Where each arm of a transport quadcopter leaves the body, rain and dust must be kept out of the gap between a fixed 40 mm carbon tube and the plastic shell. The shell is 2.4 mm thick and has a 46 mm round opening centred on the tube; it is split through the tube's axis into an upper and a lower half, and its wall leans back slightly above and below that split. The part is slid along the tube before the shells close, carries no load beyond vibration, and lives outdoors at -10 to 40 °C; 1,200 are needed a year.

The seal has to follow a vibrating tube and a wall that is not quite flat, so it is soft: EPDM, which stands sun and rain, moulded in one piece.

The split shell does the fastening. A groove of 46 mm diameter lies in the opening, and the two halves close round it, so no glue or screw is needed. The groove is 3.6 mm wide for a 2.4 mm wall, which leaves room for the wall's lean.

Outside, a 54 mm lip covers the opening's edge by 4 mm all round. It is 3 mm thick and bevelled at its rim. Inside, a 50 mm flange, 2 mm thick, keeps the collar from being pulled out.

The bore is 39 mm, 1 mm less than the tube. At the tube's own size it would not seal reliably: nothing would press the rubber on the tube, and a moulded bore can come out some 0.3 mm wide. The tube stretches the 39 mm bore by 2.6%, which still slides into place with soapy water, and swells the neck from 46 to about 46.9 mm, so that it presses on the shell's opening too. The groove would trap the part in a mould that opens along the axis, so the mould splits lengthwise, with a round pin for the bore.

CAD program (build123d, mm):

```python
"""Arm collar."""

from build123d import *

TUBE_D = 40
COLLAR_BORE = TUBE_D - 1  # the tube stretches it, which seals tube and opening
COLLAR_D, COLLAR_NECK, COLLAR_LIP, COLLAR_GAP = 54, 46, 3, 3.6


def half_section(*outlines):
    """The face to revolve about Z, from (diameter, z) corners."""
    return Face(Wire.make_polygon([(d / 2, 0, z) for outline in outlines for d, z in outline]))


COLLAR_OUTSIDE = [(COLLAR_D - 3, COLLAR_LIP), (COLLAR_D, COLLAR_LIP - 1.5), (COLLAR_D, 0), (COLLAR_NECK, 0), (COLLAR_NECK, -COLLAR_GAP), (COLLAR_D - 4, -COLLAR_GAP), (COLLAR_D - 4, -COLLAR_GAP - 2)]

with BuildPart() as collar:
    revolve(half_section(COLLAR_OUTSIDE, [(COLLAR_BORE, -COLLAR_GAP - 2), (COLLAR_BORE, COLLAR_LIP)]), Axis.Z)

result = collar.part
```
